At the tail of a small quadcopter, a light bridge carries the antenna's holder. It lies on two struts, with M2 screws 73 mm apart. The holder hangs below it on one M2 screw, midway between the struts but 5.2 mm further inboard than the line of the end screws. The slots in the struts don't reach that far in.

One screw can't stop the holder turning, so the holder will be shaped to grip this piece's edges over a length of 16 mm. Blades sweep 7 mm above the struts, and screw heads 2 mm high must also fit under them. The antenna weighs 3 g; a wall can push it inboard with 25 N. Yearly need: 2,000.

The end screws can't move that far inboard, so the strip does: a plain arc through the three hole centres, bowed by 5.2 mm. This also draws the antenna further into the cage.

The width is a constant 5 mm. That gives the holder two smooth parallel edges to grip and leaves 1.4 mm beside each 2.2 mm hole. At the middle hole, the weakest section, 25 N bends the strip with at most 12.5 x 36.5 = 456 N mm. On 7.6 mm³ that is 60 MPa, far below the yield of 7075-T6.

With 2 mm of thickness and 2 mm of screw head, 3 mm stay free under the blades. The piece is flat with no bends, so it is drilled and routed from sheet without a tool of its own.

CAD program (build123d, mm):

```python
"""Antenna strip. Bridges the two rear struts."""

from build123d import *

M2_CLEAR = 2.2
STRUT_AT = 36.5
STRIP_T = 2
ANTENNA_STRIP_W, ANTENNA_STRIP_BOW = 5, 5.2
STRIP_ENDS = [(0, STRUT_AT), (0, -STRUT_AT)]
ANTENNA_STRIP_HOLES = [*STRIP_ENDS, (-ANTENNA_STRIP_BOW, 0)]


def antenna_strip_outline():
    with BuildSketch() as outline:
        SlotArc(Edge.make_three_point_arc(STRIP_ENDS[0], (-ANTENNA_STRIP_BOW, 0), STRIP_ENDS[1]), ANTENNA_STRIP_W)
    return outline.sketch


with BuildPart() as strip:
    extrude(antenna_strip_outline(), amount=STRIP_T, dir=(0, 0, 1))
    with Locations(*ANTENNA_STRIP_HOLES):
        Hole(M2_CLEAR / 2)

result = strip.part
```
